This piece is the rear upright of a folding chair's side frame, and the rear half of the runner it stands on. Heights are from the floor, distances forward from the upright's axis.

- Arm: 6061 tube, 24 mm outside, welded to the upright's front at 602.
- Runner: butts on to a 6061 tube, 24 outside and 21.2 bore, at 223 forward, axis 12 high. A spigot 21 across reaches 35 into each end.
- Rivets of 6 mm pass fore and aft at 170 and 361.
- A cloth back slides on from above; its top edge lies at 774.
- A plastic plug, pressed 12 deep into the upright's 21.2 bore, closes the top.

A leaning sitter pulls 140 N backward and about 185 N inward at 696. The link at 361 takes the inward pull. The chair stands in rain, and the closed frame must drain. Bending tools are fixed: 24 mm tube, 80 mm centre-line radius. We need 100,000 a year.

The runner joint and the tools settle most of the shape: one length of 24 mm tube with a single 80 mm bend from upright to runner. Since it is welded to 6061, it is 6061 too, bent and welded in T4, then aged to T6. A wall of 1.4 matches the runner's 21.2 bore, so the spigot slides in with 0.1 a side.

The inward pull sets the stress. 185 N x 335 mm is 62 N m at the upper rivet, or 117 MPa against a yield of 240. The 6.2 holes run fore and aft, so they lie on the neutral axis of that bending.

The top is at 782, 8 above the cloth. Two 5 mm holes drain the frame: one at 602, which opens the post into the arm and is hidden by the weld joint, and one under the runner, 123 forward of the upright and well clear of the spigot.

The model, in OpenSCAD:

```openscad
// Back post. z is the height from the floor; y runs backward from the front leg's axis, so the upright stands at y = DEPTH.

$fn = 192;

TUBE_D = 24;
SIDE_WALL = 1.4;
TUBE_R = TUBE_D / 2;
BEND_R = 80;
DEPTH = 446;  // front leg's axis to the upright's
POST_TOP = 782;
ARM_Z = 602;
SEAM_Y = DEPTH / 2;  // the bender can't close a frame on itself, so the runner is welded here over a spigot
VENT_D = 5;  // the anodising bath and rain leave by a hole under the arm's cope and one under the runner; the runner's front half has its own
VENT_Y = 100;
PIVOT_Z = 170;  // lower rivets
LINK_RISE = 191;  // lower rivet to link rivet
LINK_Z = PIVOT_Z + LINK_RISE;
HOLE_D = 6.2;
SIDE_HOLES = [PIVOT_Z, LINK_Z];

// tube section, at the bend's radius from its centre
module section() {
    translate([BEND_R, 0])
        difference() {
            circle(r = TUBE_R);
            circle(r = TUBE_R - SIDE_WALL);
        }
}

module tube() {
    upright = POST_TOP - TUBE_R - BEND_R;
    runner = DEPTH - BEND_R - SEAM_Y;

    translate([0, DEPTH - BEND_R, TUBE_R + BEND_R])
        rotate([0, 90, 0]) {
            // upright
            rotate([90, 0, 90])
                translate([0, 0, -upright])
                    linear_extrude(height = upright)
                        section();
            // bend
            rotate_extrude(angle = 90)
                section();
            // runner
            rotate([90, 0, 0])
                linear_extrude(height = runner)
                    section();
        }
}

module arm_vent() {
    translate([0, DEPTH - TUBE_R, ARM_Z])
        rotate([90, 0, 0])
            cylinder(d = VENT_D, h = TUBE_R, center = true);
}

module runner_vent() {
    translate([0, SEAM_Y + VENT_Y, 0])
        cylinder(d = VENT_D, h = TUBE_R, center = true);
}

module side_holes() {
    for (z = SIDE_HOLES)
        translate([0, DEPTH, z])
            rotate([90, 0, 0])
                cylinder(d = HOLE_D, h = 2 * TUBE_D, center = true);
}

difference() {
    tube();
    arm_vent();
    runner_vent();
    side_holes();
}
```
